- Holds the top of a pool cleaner on its tray. Opens by hand through 90°, with 10 to 15 N of finger force, and stays shut when knocked.
- Datum: pivot pin's axis; outward and up positive.
- Pin: 3 mm, between fork cheeks 21 mm apart.
- The top has a tab 2.3 mm thick, its middle 1.3 mm outward of the pin. Its eye is 13 mm wide, from 14.3 to 18.8 mm up.
- The tray has a fixed catch each side: tips 14.3 mm from the middle, about 4.7 mm inward, between 12.6 and 19.1 mm up.
- Room: 34 mm wide beside the catches; the hull's face is 10.4 mm outward.
- Load: 100 N upward on the hook, if one latch carries the whole lift.
- Chlorinated water and sun. 80,000 a year, two per cleaner.

The hook must be rigid and the click springy. Acetal gives both in one injection moulding, so no steel spring can rust.

The hook rests on the eye's sill 1.3 mm outward of the pin, so lifting the cleaner turns the latch shut. At its root, 6 mm from the load, the hook is about 18 mm wide and 2.4 mm thick: 100 N gives about 35 MPa, against a yield near 60.

Two side fingers click behind the tray's catches with 0.8 mm of overlap. They only resist opening, with about 0.1 N m, and carry none of the lift. The tail ends about 12 mm from the pin, so 12 N there gives 0.14 N m and opens the latch.

The knuckle is 20.4 mm wide and centres the latch between the cheeks. The bore is 3.2 mm at its tightest.

The model, in CadQuery:

```python
"""Latch. The origin is on the pin's axis, midway between the cheeks, with z up; y points inward, so outward is -y.
SEAM, TRAY_TOP, LATCH_AT and the heights in TAB_EYE are places on the cleaner, not from the pin."""

import math
import cadquery as cq

DRAFT = 1
SEAM = 60
TRAY_TOP = SEAM - 0.2
LATCH_AT, LATCH_W, FORK_W, CHEEK_T = (-149.6, 40.2), 27.4, 27, 3
HINGE_PIN = (3, FORK_W, 5, 1.5)
LATCH_TAIL = [(5.6, -10.6), (7.2, -9.2)]  # from the latch's pin
TAB_W = 19
TAB_EYE = (13, 54.5, 59)
HOOK_Z = TAB_EYE[1] - LATCH_AT[1] + 0.3
FINGER = [(12.1, -8), (13.7, -8), (13.9, 4.8), (15.1, 6), (15.1, 6.4), (13.4, 10.1), (12.5, 10.1)]
FINGER_Z = 16


def mirrored(half):
    return half + [(-x, y) for x, y in half[::-1]]


def lean(length, draft=DRAFT):
    return abs(length) * math.tan(math.radians(draft))


def bearing(d, start, end):
    """A running bore along x, cored from both ends: d across where the pins meet."""
    middle = (start + end) / 2
    mouth = d / 2 + lean(end - middle)
    return (
        cq.Workplane("XY")
        .polyline([(start, 0), (start, mouth), (middle, d / 2), (end, mouth), (end, 0)])
        .close()
        .revolve(360, (0, 0, 0), (1, 0, 0))
    )


top, knuckle = TRAY_TOP - 0.2 - LATCH_AT[1], FORK_W / 2 - CHEEK_T - 0.3

# it lies over the sill of the top's tab, outside the pin, so that the load draws the latch shut
hook = (
    cq.Workplane("YZ")
    .polyline([(-8, HOOK_Z - 0.15), (0.5, HOOK_Z), (2.4, HOOK_Z + 0.9), (2.4, HOOK_Z + 2.1), (-8, HOOK_Z + 2.3)])
    .close()
    .extrude(TAB_W / 2, both=True)
)
shoulders = cq.Workplane("XY").polyline(mirrored([(9, -8.5), (8.8, -2.6), (5.6, -2.6), (5.4, 3)])).close().extrude(30)
hook = hook.intersect(shoulders)  # its shoulders meet the tab

# two hold the latch with 0.1 N m, and a knock of 50 g gives 0.02; 12 N on its tail open it
finger_side = (
    cq.Workplane("YZ")
    .polyline([(-9, FINGER_Z - 1.75), (11, FINGER_Z - 1.4), (11, FINGER_Z + 1.4), (-9, FINGER_Z + 1.75)])
    .close()
    .extrude(30)
)
finger = cq.Workplane("XY").polyline(FINGER).close().extrude(30).intersect(finger_side)

plate = (
    cq.Workplane("YZ")
    .polyline([(-4.6, 1.5), (-3, 1.5), (-7, 13), (-7.3, top), (-9.9, top), (-9.6, 13.3)])
    .close()
    .extrude(LATCH_W / 2, both=True)
    .edges(cq.selectors.NearestToPointSelector((0, -7, 13)))
    .fillet(5)
    .edges(cq.selectors.NearestToPointSelector((0, -9.6, 13.3)))
    .fillet(1.5)
)
outline = (
    cq.Workplane("XZ")
    .moveTo(0, (1.5 + top) / 2)
    .rect(LATCH_W, top - 1.5)
    .extrude(20, both=True)
    .edges("|Y and <Z")
    .fillet(2)
)

# knuckle and finger tail, between the fork's cheeks
barrel = cq.Workplane("YZ").circle(3.1).extrude(knuckle, both=True)
tail = (
    cq.Workplane("YZ")
    .polyline([(-4, 1.6), (-2, -2), *LATCH_TAIL, (1.5, -0.5), (-1, 2.8), (-5.2, 6.5)])
    .close()
    .extrude(knuckle, both=True)
)

latch = (
    plate.intersect(outline)
    .union(barrel.union(tail))
    .union(hook)
    .union(finger)
    .union(finger.mirror("YZ"))
    .cut(bearing(HINGE_PIN[0] + 0.2, -knuckle, knuckle))
)

result = latch
```
